The filler wire of a laser welding head comes out of a straight 10 mm tube, which the operator aims at the beam. Your part holds that tube and swivels on the end of an arm. Datum: the swivel's centre, with z 0 the face on which your part turns. The arm's end lies below that face, 9 mm thick, with a round nose of about R8 and an M5 thread at the centre. At 14 mm from the centre the arm steps up to z 9. The tube's axis must pass 20.5 mm from the centre, at z 0. The tube slides lengthwise to set the wire's reach, then is locked by a small key from the front, +z. It should swing through at least 150°. The wire pushes with a few newtons, and spatter lands all round. Needed: 300 a year, bored alike, so a spare keeps the aim.

The tube's axis lies in the plane on which the holder turns, so the part is half an overlap joint and half a full-thickness block. I mill it from 18 mm plate in 6061, drill it in a jig so that the 20.5 mm offset repeats, and anodise it.

Round the swivel only the upper half remains, an ear 9 mm thick with a 5.5 mm hole for the M5 screw. Beyond 12 mm from the centre the block has its full 18 mm. That step clears the arm's R8 nose by about 4 mm, and the ear's own rounded end clears the arm's step at 14.

The tube runs through a 10.2 mm bore, 30 mm long, three times its diameter, so it can't rock much. The walls beside the bore are 3.4 mm. An M4 set screw halfway along comes in from the front and bears straight on the tube.

CAD program (FreeCAD, mm):

```python
"""Tip holder."""

import FreeCAD as App
import Part
from FreeCAD import Vector

TAP_DEPTH = 5
CLEARANCE = {5: 5.5}

WIRE_OFFSET = 20.5
TIP_HOLDER, TIP_HOLDER_T = [(-18, 12, 3), (-8, -8.5, 7), (8, -8.5, 7), (12, 12, 3), (12, 29, 3), (-18, 29, 3)], 18  # x against the wire's run, from the pivot
HOLDER_STEP = 12
HOLDER_FRONT = -18

points = [Vector(x, y, -TIP_HOLDER_T / 2) for x, y, r in TIP_HOLDER]
holder = Part.Face(Part.makePolygon(points + points[:1])).extrude(Vector(0, 0, TIP_HOLDER_T))
for x, y, r in TIP_HOLDER:
    corner = [e for e in holder.Edges if e.CenterOfMass.distanceToPoint(Vector(x, y, 0)) < 1e-3]
    holder = holder.makeFillet(r, corner)

# the lower half stops at the step
holder = holder.cut(Part.makeBox(100, 100, 50, Vector(-50, HOLDER_STEP - 100, -50)))

bore = Part.makeCylinder(10.2 / 2, 30, Vector(HOLDER_FRONT + 30, WIRE_OFFSET, 0), Vector(-1, 0, 0))
clamp_screw = Part.makeCylinder(4 / 2, TAP_DEPTH, Vector(-3, WIRE_OFFSET, TIP_HOLDER_T / 2 - TAP_DEPTH))
pivot = Part.makeCylinder(CLEARANCE[5] / 2, TIP_HOLDER_T / 2)
for hole in (bore, clamp_screw, pivot):
    holder = holder.cut(hole)

result = holder.removeSplitter()
Part.show(result)
```
